- Seals the lid of an outdoor electrical box against rain and hosing.
- Datum: the lid's centre. The lid is a folded tray, 200 x 220 mm outside, of 1.5 mm sheet with 2 mm inside bends. The seal is glued to its inner face.
- The box's rim, 184 x 204 mm outside and 1.5 mm thick, presses on it.
- Four hexagon pillars, 10 mm across flats, stand at ±76 and ±90 mm and must stay clear.
- So must the flanges of twelve sockets, 20 mm across, which lie on the lid's inner face. The outermost are at x = ±76 mm, y = 66 and -34 mm.
- The pillars stop the lid with 4 mm between its inner face and the rim.
- The lid comes off now and then for service.
- 5 a year.

A thin rim and a fixed gap of 4 mm call for something soft. Closed-cell EPDM foam 6 mm thick is squeezed by a third, which takes up an uneven folded rim without bowing the lid. Open cells would let water through, and neoprene gives off hydrogen chloride on the laser.

The outline is 193 x 213 mm, the flat area inside the lid's bends, so the lid itself locates the gasket for gluing. The frame is 10 mm wide. That puts the middle of the 1.5 mm rim within 0.3 mm of the middle of the foam, with about 4 mm on both sides for a lid that sits askew.

Inside, the opening is 173 x 193 mm with 3 mm corners, and it just clears the pillars, and the sockets' flanges by 0.5 mm. The frame is cut on the laser in one piece, so no joint can leak, and five a year need no cutting die.

The part in build123d (millimetres):

```python
"""Junction gasket."""

from collections import namedtuple
from build123d import *

SHEET, SHEET_R = 1.5, 2  # folded covers, trays and boxes
Case = namedtuple("Case", "x z w h depth pillars")  # middle, lid size, depth of the shell, pitch of the corner pillars
JUNCTION = Case(127, 1362, 200, 220, 110, (152, 180))
GASKET_T = 6
GASKET_W = 10
case = JUNCTION

wide, high = case.w - 2 * (SHEET + SHEET_R), case.h - 2 * (SHEET + SHEET_R)
with BuildPart() as gasket:
    with BuildSketch():
        Rectangle(wide, high)
        RectangleRounded(wide - 2 * GASKET_W, high - 2 * GASKET_W, 3, mode=Mode.SUBTRACT)
    extrude(amount=GASKET_T)

result = gasket.part
```
